A carriage runs on guide rollers, and each roller needs a housing on the carriage's steel plate. 480 a year.

Datums are the plate's face and the rail's running edge.
- The roller is 70 in diameter and 30 wide. Its middle is 41 from the plate and its axis 35 from the rail; an eccentric axle shifts it by 1 mm any way.
- The axle has a 25 mm journal beside the plate and a 17 mm one at the far end. Roller and washers fill the space from 26 to 58 mm off the plate, and a nut pulls up 70 mm off it.
- The rail pushes the roller away with up to 9.1 kN.
- An angle with two side rollers seats 50 mm from the roller's centre along the rail, on either side. About the roller's middle plane it has M8 screws at ±11, 34 from the rail, and 8 mm dowels at ±12, 20 from the rail.

Holding the axle at both ends keeps its bending low, and a closed box does that in one piece. A 100 x 70 box with 12 mm walls, 75 long, fits all the given faces. It is not a stock hollow section, and a rolled 12 mm wall has inside corners of about 12 mm radius, which the roller would foul. So the block is cut from solid S235 and its 76 x 46 opening is milled from both ends. The model's sharp inside corners must become radii of 5 mm at most, which still clear the roller by 0.7 mm at full throw. Its far wall lies from 58 to 70 mm, and its ends are 50 mm from the roller's centre. Inside there are 76 mm for the 70 mm roller, so 2 mm remain at full eccentric throw.

The block starts 3 mm from the rail, and the roller stands out of its open end. The load divides into 3.6 kN on the near wall and 5.5 on the far one. On 17 x 11 mm of journal the far bore sees 29 MPa, so plain bores in S235 are enough, and the steel welds well.

Screw holes go in both end walls. One block then serves every corner of the carriage, left or right. The model shows dowel holes in both walls too, but they are drilled and reamed through angle and block together, once the angle is screwed on. So the block is delivered without them and gets them only at the angle's end.

The model, in FreeCAD:

```python
"""Roller block. The plate's face is at y = -35 and the rail's running edge at z = -3."""

import FreeCAD as App
import Part
from FreeCAD import Vector

X = Vector(1, 0, 0)
Y = Vector(0, 1, 0)
SIDES = (-1, 1)
block_length, block_depth, block_wall, block_r, block_height, block_gap = 100, 70, 12, 6, 75, 3
roller_d = 70
roller_w = 41
journal_d = 25
pilot_d = 17
angle_screw_v = 34
angle_screw_w = 11
angle_dowel_v, angle_dowel_w = 20, 12


def box_section(width, depth, wall, radius, height):
    outer = Part.makeBox(width, depth, height, Vector(-width / 2, -depth / 2, 0))
    corners = [e for e in outer.Edges if e.BoundBox.ZLength > height / 2]
    outer = outer.makeFillet(radius, corners)
    inner = Part.makeBox(width - 2 * wall, depth - 2 * wall, height,
                         Vector(wall - width / 2, wall - depth / 2, 0))
    return outer.cut(inner)


def drill(spot, normal, diameter, depth):
    """Plain holes, and through threads at their major diameter."""
    return Part.makeCylinder(diameter / 2, depth, spot, normal * -1)


axle_at = roller_d / 2 - block_gap
housing = box_section(block_length, block_depth, block_wall, block_r, block_height)
holes = [
    drill(Vector(0, -block_depth / 2, axle_at), Y * -1, journal_d, block_wall),
    drill(Vector(0, block_depth / 2, axle_at), Y, pilot_d, block_wall),
]
for s in SIDES:
    for v, w in ((angle_screw_v, angle_screw_w), (angle_dowel_v, angle_dowel_w)):
        for t in SIDES:
            spot = Vector(s * block_length / 2, roller_w - block_depth / 2 + t * w, v - block_gap)
            holes.append(drill(spot, X * s, 8, block_wall))

result = housing.cut(holes).removeSplitter()
Part.show(result)
```
